- Swings one gripper finger and drives a second lever by gear teeth. Datum: its pivot, a fixed 4 mm dowel; x outward (to the right, seen from below), y forward.
- Finger: hangs on a 4 mm pin, 32 mm from the pivot. The pin's direction swings from 8° inward to 58° outward of forward.
- Second lever: pivot at (−21, 0), equal and opposite motion, teeth of module 1.5, 20°.
- Servo: disc horn on the same axis, on top, with two M3 threads 14 mm apart. 0.65 N m rated, 2 N m peak.
- A fixed deck lies 1.3 mm below. Behind the pivot it bends up into a wall, whose face is at y = −12.7, with an inside radius of 2.5 mm.
- A fixed hexagon post, 5.5 mm across flats, stands at (14.25, 5).
- A 20 N knock on the fingertip, up or down, acts 112 mm from the pivot.
- Damp air, no enclosure.
- 600 a year.

The knock settles the material. It bends the arm by 20 N × 112 mm = 2.2 N m, and on a section 7 mm wide and 3.04 mm thick that is about 210 MPa. At the finger's eye the hole leaves 3 mm of width for 1.6 N m, which makes about 350 MPa. Soft 304 would yield there, so I use 420 stainless, hardened. The hard surface also suits the teeth and the pivots.

Flat sheet gives the whole outline in one laser cut, teeth included. Hardening can move the holes, so both eyes are ground to 4.03 mm afterwards.

A straight arm would hit the post at full opening, since its middle line passes only 3.3 mm from the post's centre. Bowing it by 4 mm clears the post by about 0.6 mm.

Fourteen teeth would fill the circle. The 66° swing uses 2.6 pitches, so five teeth are enough and the rest of the rim is left plain.

The horn screws go in from below with countersunk heads, because the deck is only 1.3 mm away. The horn's seat reaches 12 mm behind the pivot at mid-stroke, and clears the deck's bend there by about 0.35 mm.

The model, in CadQuery:

```python
"""Driving lever. Z points down: z = 0 is the top, on the servo's horn, and the countersinks are in the underside."""

import math
import cadquery as cq

CLEARANCE = {2: 2.4, 2.5: 2.9, 3: 3.4, 4: 4.5, 5: 5.5, 6: 6.6, 8: 9}  # ISO 273 medium
SECTOR_MODULE, SECTOR_TEETH, SECTOR_ADDENDUM, SECTOR_BACKLASH = 1.5, 14, 1.35, 0.2
SECTOR_X = SECTOR_MODULE * SECTOR_TEETH / 2
LEVER_THICK = 3.04
LEVER_WIDE = 7
LEVER_LONG = 32
LEVER_BOW = 4
LEVER_ANGLE = 25
PIVOT_HOLE = 4.03
HORN_PCD = 14
HORN_SEAT = 10
sin, cos = (lambda a, f=f: f(math.radians(a)) for f in (math.sin, math.cos))


def polar(r, angle):
    return (r * cos(angle), r * sin(angle))


def sector_teeth(middles):
    """Stub involute teeth, 20 degrees, that stand at these angles."""
    pitch = SECTOR_X
    root, base, tip = pitch - 1.25 * SECTOR_MODULE, pitch * cos(20), pitch + SECTOR_ADDENDUM
    involute = lambda r: math.sqrt(max((r / base) ** 2 - 1, 0)) - math.acos(min(base / r, 1))
    half = lambda r: math.degrees((math.pi * SECTOR_MODULE - SECTOR_BACKLASH) / (4 * pitch) + involute(pitch) - involute(r))
    teeth = cq.Workplane("XY")
    for middle in middles:
        at = lambda r, side: polar(r, middle + side * half(max(r, base)))
        teeth = (
            teeth.moveTo(*at(base, -1))
            .lineTo(*at(root - 1, -1))
            .lineTo(*at(root - 1, 1))
            .lineTo(*at(base, 1))
            .threePointArc(at((pitch + tip) / 2 - 0.4, 1), at(tip, 1))
            .threePointArc(polar(tip, middle), at(tip, -1))
            .threePointArc(at((pitch + tip) / 2 - 0.4, -1), at(base, -1))
            .close()
        )
    return teeth.extrude(LEVER_THICK)


LEVER_TIP = polar(LEVER_LONG, 90 - LEVER_ANGLE)
HORN_SCREWS = [(0, side * HORN_PCD / 2) for side in (-1, 1)]


def lever_arm():
    """A bowed slot from the pivot to the lever's tip, drawn with x along its chord."""
    half_wide = LEVER_WIDE / 2
    radius = (LEVER_LONG**2 / 4 + LEVER_BOW**2) / (2 * LEVER_BOW)
    dx = half_wide * LEVER_LONG / 2 / radius
    dy = half_wide * (radius - LEVER_BOW) / radius
    chord = cq.Plane(origin=(0, 0, 0), xDir=(*LEVER_TIP, 0), normal=(0, 0, 1))
    return (
        cq.Workplane(chord)
        .moveTo(-dx, dy)
        .threePointArc((LEVER_LONG / 2, LEVER_BOW + half_wide), (LEVER_LONG + dx, dy))
        .threePointArc((LEVER_LONG + dy, -dx), (LEVER_LONG - dx, -dy))
        .threePointArc((LEVER_LONG / 2, LEVER_BOW - half_wide), (dx, -dy))
        .threePointArc((-dy, -dx), (-dx, dy))
        .close()
        .extrude(LEVER_THICK)
    )


def make_lever():
    """The driving lever has five teeth and a seat for the servo's horn."""
    step, root = 360 / SECTOR_TEETH, SECTOR_X - 1.25 * SECTOR_MODULE
    return (
        cq.Workplane("XY")
        .circle(root)
        .extrude(LEVER_THICK)
        .union(sector_teeth([180 + k * step for k in range(-2, 3)]))
        .union(cq.Workplane("XY").slot2D(HORN_PCD + HORN_SEAT, HORN_SEAT, 90).extrude(LEVER_THICK))
        .union(lever_arm())
        .copyWorkplane(cq.Workplane("XY", origin=(0, 0, LEVER_THICK)))
        .pushPoints([(0, 0), LEVER_TIP])
        .hole(PIVOT_HOLE)
        .copyWorkplane(cq.Workplane("XY", origin=(0, 0, LEVER_THICK)))
        .pushPoints(HORN_SCREWS)
        .cskHole(CLEARANCE[3], 2 * 1.12 * 3, 90)
    )


result = make_lever()
```
